A copper hot gas pipe, 18 mm outside, has to be held against an aluminium connection on a condenser. Please design the part on the pipe that does this.

The connection's face is round, 45 mm across. Two tapped M5 holes lie in it, 16.5 mm either side of the pipe's axis. A counterbore of 21.2 mm in the face holds an O-ring round the pipe, and your part has to close it. The pipe's end must stand 7 mm proud of your part, to enter the connection. The screws are M5 x 16 and need 10 mm of thread.

Gas arrives at up to 90 °C and 28 bar; the circuit is tested at 46 bar. The joint to the pipe must be permanent and gas-tight. One per machine, 400 machines a year.

The part is torch brazed to copper, so I make it of brass: a plain disc turned from 45 mm bar, bored 18.1 mm for a capillary joint and drilled with two 5.5 mm holes.

Its thickness follows from the screws: 16 mm less 10 mm of thread leaves 6 mm. That is enough. At 46 bar the 21.2 mm seal circle pushes with 353 mm² × 4.6 MPa = 1,620 N, or 810 N a screw. Across the bore, the weakest section is 26.9 mm wide and 6 mm thick. Even with all the load counted at the centre, it sees 810 × 16.5 / 161 = 83 MPa.

The braze has π × 18 × 6 = 339 mm² to hold the pipe's own share of 1,170 N, about 3.5 MPa.

Both faces are flat, so either may face the seal.

The part in build123d (millimetres):

```python
"""Gas flange."""

from build123d import *

CUT = Mode.SUBTRACT
CLEAR_M5 = 5.5
BRAZE_GAP = 0.1
STUB_D = 45
STUB_SCREWS = [(0, -16.5), (0, 16.5)]
PIPE_FLANGE_T = 6
DISCHARGE_D = 18


def prism(sketch, plane, start, end, mode=Mode.ADD):
    extrude(plane.offset(start) * sketch, end - start, dir=plane.z_dir, mode=mode)


def circles(d, spots=((0, 0),), bore=0):
    with BuildSketch() as sketch:
        with Locations(*[s[:2] for s in spots]):
            Circle(d / 2)
            if bore:
                Circle(bore / 2, mode=CUT)
    return sketch.sketch


def holes(d, spots, plane=Plane.XY, start=-5, end=5):
    prism(circles(d, spots), plane, start, end, CUT)


def disc(d, start, end, plane=Plane.XY, bore=0, mode=Mode.ADD):
    prism(circles(d, bore=bore), plane, start, end, mode)


d = DISCHARGE_D

with BuildPart() as p:
    disc(STUB_D, 0, PIPE_FLANGE_T, bore=d + BRAZE_GAP)
    holes(CLEAR_M5, STUB_SCREWS, end=PIPE_FLANGE_T)

result = p.part
```
